The filler of a drone's spray tank closes with a cap that twists 45°. The tank's own spout is blow-moulded and plain, so a separate part must give the cap something to hold.

- Spout: HDPE, 100 mm outside, 30 mm high, 2.6 mm wall. The part is fixed to it for good, its top level with the spout's.
- Cap: skirt 111 mm inside. Two opposite ledges, 14 mm wide, reach in to 104.6 mm across and turn with their tops 17 mm below the spout's top. There they hold a foam seal squeezed from 4.5 to 3 mm on the rim. Inside the skirt, a stop wall and a detent stand 18 mm apart about each ledge: the part must click 0.25 mm past the detent and end the twist against the wall.
- The ledges must pass down freely before the twist.
- Pesticide, fertiliser and sun; opened many times a day.
- 30,000 a year.

A blown spout is true only on its outside, and its wall is too soft in shape for crisp lugs. I injection-mould a ring for them, in HDPE because it has to weld to an HDPE spout.

The ring slips over the spout with a 100 mm bore and is 104 mm outside, which after draft leaves 1.85 mm of wall and lets the cap's ledges turn past it. It is 17 mm high, so its lower edge lies exactly where the ledges run.

At that edge two lugs stand out 2.6 mm on opposite sides. The ledges catch 2.3 mm of them, and the skirt clears them by about 1 mm. Each lug is 18 mm wide, which fits between the cap's stop wall and detent and leaves most of the circle open for the cap to drop on, and 4 mm high to bear the seal's push. Half a degree of draft frees the ring from its mould.

CAD program (FreeCAD, mm):

```python
"""Neck ring. Welded round the tank's spout; the cap twists under its two lugs. Z runs up from the ring's lower edge, 17 below the spout's top."""

import math
import FreeCAD as App
import Part
from FreeCAD import Vector

NECK_D = 104
SPOUT_D = 100
NECK_RING_H = 17
NECK_LUG = 2.6
NECK_LUG_W = 18
Z = Vector(0, 0, 1)


def rect(length, width, radius, z=0):
    x, y = length / 2, width / 2
    a, b = x - radius, y - radius
    return Part.Wire([
        Part.makeLine(Vector(-a, -y, z), Vector(a, -y, z)),
        Part.makeCircle(radius, Vector(a, -b, z), Z, 270, 360),
        Part.makeLine(Vector(x, -b, z), Vector(x, b, z)),
        Part.makeCircle(radius, Vector(a, b, z), Z, 0, 90),
        Part.makeLine(Vector(a, y, z), Vector(-a, y, z)),
        Part.makeCircle(radius, Vector(-a, b, z), Z, 90, 180),
        Part.makeLine(Vector(-x, b, z), Vector(-x, -b, z)),
        Part.makeCircle(radius, Vector(-a, -b, z), Z, 180, 270),
    ])


def pad(length, width, radius, height, draft):
    """The rectangle drawn up from z = 0, narrowing by the draft as it goes."""
    inset = height * math.tan(math.radians(draft))
    top = rect(length - 2 * inset, width - 2 * inset, radius - inset, height)
    return Part.makeLoft([rect(length, width, radius), top], True, True)


def cone(origin, along, d, length, draft):
    r = d / 2 - length * math.tan(math.radians(draft))
    return Part.makeCone(d / 2, r, length, origin, along)


ring = cone(Vector(0, 0, 0), Z, NECK_D, NECK_RING_H, 0.5)
ring = ring.fuse(pad(NECK_LUG_W, NECK_D + 2 * NECK_LUG, 2, 4, 0.5)).removeSplitter()
ring = ring.cut(cone(Z * NECK_RING_H, -Z, SPOUT_D, NECK_RING_H, -0.5)).removeSplitter()

result = ring
Part.show(result)
```
